A bought swivel castor has to be held above the steel floor plate of a small indoor vehicle, with its wheel reaching down through a 124 mm hole in that plate. Measured from the plate's top face and the hole's centre, the castor's 76 mm square mounting plate bears upward at a height of 58 mm. Its four 6.6 mm holes lie on a 60 mm square, and its M6 screws come from below with 6 mm of length to spare. Its wheel trails 22 mm behind the swivel's axis, and as it swivels, the castor sweeps a radius of 61 mm. The worst load is about 1000 N upward, when the vehicle rocks onto two castors. We need 400 a year.

The load has to get from the middle of a hole to solid plate on either side, so I bend a simple bridge from 6 mm S235, which welds straight to the floor. It is laser-cut and takes two bends with a 6 mm inside radius.

The legs stand 128 mm apart inside. That clears the 61 mm sweep by 3 mm on each side and puts them just outside the 124 mm hole. The width is 76 mm, like the castor's plate, so the plate is backed over its whole area.

The castor's plate, not its screws, pushes the top upward. The centre of each leg is 67 mm from the middle. With the wheel trailing toward one leg, that leg takes 1000 x (67 + 22) / 134 = 664 N. If the legs are counted as hinges, the top sees at most 664 x 67 / 456 = 98 MPa at the middle, over its full width. Across the tapped holes, 37 mm from the leg's centre, 64 mm of width is left, and the stress is at most 664 x 37 / 384 = 64 MPa. Both are well below the 235 MPa at which S235 yields. The four M6 holes are tapped right through the 6 mm, which uses all the thread the screws offer and needs no nuts above.

The model, in FreeCAD:

```python
"""Castor bridge."""

import FreeCAD as App
import Part
from FreeCAD import Vector

FLOOR_Z, FLOOR_T = 34, 8
FLOOR_TOP = FLOOR_Z + FLOOR_T
CASTOR_HIGH, CASTOR_HOLES = 100, 60
BRIDGE_T, BRIDGE_R, BRIDGE_SPAN, BRIDGE_WIDE = 6, 6, 128, 76
BRIDGE_RISE = CASTOR_HIGH - FLOOR_TOP
TAP_D = 6


def corners(dx, dy, z=0, x=0, y=0):
    return [Vector(x + a * dx / 2, y + b * dy / 2, z) for a in (-1, 1) for b in (-1, 1)]


def round_top(length, wide, high, r):
    """A block along x that stands on z = 0, with its two top edges along y rounded."""
    block = Part.makeBox(length, wide, high, Vector(-length / 2, -wide / 2, 0))
    edges = [e for e in block.Edges
             if abs(e.CenterOfMass.z - high) < 1e-6 and abs(abs(e.CenterOfMass.x) - length / 2) < 1e-6]
    return block.makeFillet(r, edges)


def hat(span, rise, t, r, wide):
    """A bent bridge along x that stands on z = 0: span and rise are inside sizes."""
    outer = round_top(span + 2 * t, wide, rise + t, r + t)
    inner = round_top(span, wide, rise, r)
    return outer.cut(inner)


castor_bridge_holes = [Part.makeCylinder(TAP_D / 2, BRIDGE_T, p)
                       for p in corners(CASTOR_HOLES, CASTOR_HOLES, BRIDGE_RISE)]

result = hat(BRIDGE_SPAN, BRIDGE_RISE, BRIDGE_T, BRIDGE_R, BRIDGE_WIDE).cut(castor_bridge_holes)
Part.show(result)
```
